This is the cylinder of a small air clamp on a robot gripper. The datum is its top face, where the clamp's head seats; the sensor housing seats on the lower face, 72 mm below. Both neighbours have an M27 x 1 male thread on a spigot 9 mm long. The lower one carries an O-ring of 1.5 mm cord in a groove right next to its shoulder, 2.2 mm wide and 24.8 mm in diameter at its floor, and it must seal inside the tube.

A piston with 24.6 mm lands and a lip seal for a 25 mm bore works between them. At rest the seal's lower edge is 59 mm below the datum; it rises by 8.4 mm. Air acts below the piston at 6 bar, 8 at most. A split collar, 30 mm in bore and 18 mm wide, grips the tube anywhere along its outside.

We need 1,200 a year, for about a million strokes each a year.

The collar and the seal fix 30 mm outside and 25 mm inside. That is a plain tube, so it is turned from drawn 6061-T6 tube. The bore is greased for life, but left bare it won't last: the seal rubs 2 x 8.4 mm x 1,000,000 = 17 km a year over soft aluminium, which scores and then wears out the seal. The tube is therefore hard-anodised all over, 25 µm thick, after turning. Half of that grows outward, so the bore is cut 0.025 mm wider, the outside 0.025 mm smaller, and the threads 0.05 mm wider on their pitch diameter. The model below gives the finished sizes, after anodising, so these allowances are for the turning only.

Both ends are alike, so it goes in either way up. Each starts with a plain mouth, 27.2 mm wide and 2.5 mm deep, where the O-ring seals. The M27 x 1 thread follows to 9 mm, then a relief 2 mm wide, so that the spigot screws fully home.

The seal has to pass the thread at assembly. A taper from 26 to 25 mm, 1.5 mm long, closes its lips gently. The plain bore starts 12.5 mm from the end, and the resting seal stands 13 mm from it, so it never runs on the taper.

The wall is thinnest at the relief and the mouth, 1.4 mm. At 8 bar the stress there is 0.8 x 13.6 / 1.4 = 8 MPa. The bore is finished in one pass.

The part in FreeCAD (millimetres):

```python
"""Clamp tube."""

import FreeCAD as App
import Part
from FreeCAD import Vector

# Finished sizes, after hard anodising 0.025 thick
BODY_D, BORE, BODY_THREAD = 30, 25, 27  # M27 x 1
TUBE_L = 72
SPIGOT_L = 9
GASKET_SEAT = 2.5


def thread_mouth(d, z, depth):
    """The plain, chamfered lead-in of an inside thread."""
    way = 1 if depth > 0 else -1
    return [(d / 2 + 0.4, z), (d / 2 + 0.1, z + way * 0.3), (d / 2 + 0.1, z + depth), (d / 2, z + depth)]


def tube_end(z, way):
    """One end of the clamp tube: outside chamfer, seat for the gasket, thread, relief, and the lead-in for the seal."""
    r = BODY_THREAD / 2
    return [
        (BODY_D / 2, z + way * 0.2),
        (BODY_D / 2 - 0.2, z),
        *thread_mouth(BODY_THREAD, z, way * GASKET_SEAT),
        (r, z + way * SPIGOT_L),
        (r + 0.1, z + way * SPIGOT_L),
        (r + 0.1, z + way * (SPIGOT_L + 2)),
        (r - 0.5, z + way * (SPIGOT_L + 2)),
        (BORE / 2, z + way * (SPIGOT_L + 3.5)),
    ]


contour = tube_end(-TUBE_L, 1) + tube_end(0, -1)[::-1]
points = [Vector(r, 0, z) for r, z in contour]
section = Part.Face(Part.makePolygon(points + points[:1]))
tube = section.revolve(Vector(0, 0, 0), Vector(0, 0, 1), 360)

result = tube
Part.show(result)
```
